In the rear cabinet of a grinding robot, the mains switchgear clips on three standard 35 mm rails, each 360 mm long. We want the rails on one plate that is wired on the bench and then put in as a unit.

Zero is the middle of the cabinet, v up. The rails lie at v −190, +20 and +226; the top one is tied to the main switch, whose shaft must meet a handle in the door. Each rail is held by M5 screws at u ±170. The plate stands on four M6 bosses, 12 mm high, at u ±181, v +389 and −299. Rails and switchgear weigh 5.5 kg together.

The cabinet's opening is 420 × 820 mm, and just inside it a door-stay boss hangs from the ceiling down to v +397. The plate must be earthed: its bosses are painted, but the lowest rail carries earth terminals, which are wired to the cabinet's earth stud. Expect vibration; 100 a year.

Getting it in is the first question. The plate is 398 × 728 mm, so it passes the 420 mm opening with 11 mm each side. Its top edge ends at v +409, higher than the hanging boss, but the opening leaves 91 mm below it. The fitter holds it low, passes the boss and then lifts it on to its seats.

Flat galvanised DX51D, 2 mm thick and laser cut, is stiff enough for 5.5 kg, because the rails stiffen it across. The earth terminals grip the lowest rail, and the zinc carries the earth on to the plate and the other rails without scraping paint.

The rail screws go into M5 clinch nuts in six 6.4 mm holes. They can't be reached from behind once wired, and they hold better under vibration than threads in 2 mm sheet. Four 9 mm holes fit the bosses, with 18 mm washers under the screw heads, and give the M6 screws 1.5 mm of play each way. Bosses, hinges and door are welded sheet work, easily 1 mm astray. The usual 6.6 mm holes would leave only 0.3 mm, and the switch's shaft could miss its handle in height; across, the switch slides on its rail. The fitter sets the shaft to the handle's height, then tightens the four screws. The corners are rounded to 5 mm for the wires' sake.

The model, in FreeCAD:

```python
"""Mains backplate."""

import FreeCAD as App
import Part
from FreeCAD import Vector

SKIN = 2
MAINS_CAB = (199, 740, 458, 858, 223)
WELL_SWITCHES = [(-80, 36), (0, 36), (-80, -32), (75, -32), (0, -32)]
MAINS_DOOR = {"lock": 3, "lamp": (0, 381), "well": (61, 258), "vents": [(-140, 259)], "fans": [(-140, -324), (115, -324)]}
MAIN_SWITCH_AT = [well + at for well, at in zip(MAINS_DOOR["well"], WELL_SWITCHES[-1])]  # in line with its handle
MAINS_PLATE = {"units": [], "rails": [-190, 20, MAIN_SWITCH_AT[1]]}
RAIL_SCREW = 170
BOSS_HOLE = 9  # an M6 screw under an 18 mm washer can shift 1.5 each way, to line the switch up with its handle
CLINCH = {3: 4.2, 4: 5.4, 5: 6.4, 6: 8.7}  # holes of self-clinching nuts and standoffs
SIDES = (-1, 1)


def corners(u, v):
    return [(a * u, b * v) for a in SIDES for b in SIDES]


def boss_spots(cabinet):
    return [(u, v + 45) for u, v in corners(cabinet[2] / 2 - 48, cabinet[3] / 2 - 85)]


def unit_screws(size, u=0, v=0):
    across = [-size[0] / 2 + 15, size[0] / 2 - 15] if size[0] >= 200 else [0]
    return [(u + a, v + s * (size[1] / 2 + 8)) for a in across for s in SIDES]


def plate_screws(plate):
    return [p for unit in plate["units"] for p in unit_screws(*unit)] + [(s * RAIL_SCREW, v) for v in plate["rails"] for s in SIDES]


def holes(points, diameter):
    """Round holes through the plate."""
    return [Part.makeCylinder(diameter / 2, SKIN + 2, Vector(u, v, -SKIN - 1)) for u, v in points]


size = MAINS_CAB
layout = MAINS_PLATE
more = ()

width, height = size[2] - 60, size[3] - 130
plate = Part.makeBox(width, height, SKIN, Vector(-width / 2, 45 - height / 2, -SKIN))
plate = plate.makeFillet(5, [e for e in plate.Edges if e.BoundBox.ZLength > SKIN / 2])
plate = plate.cut(holes(boss_spots(size), BOSS_HOLE) + holes(plate_screws(layout), CLINCH[5]) + holes(more, CLINCH[3]))

result = plate
Part.show(result)
```
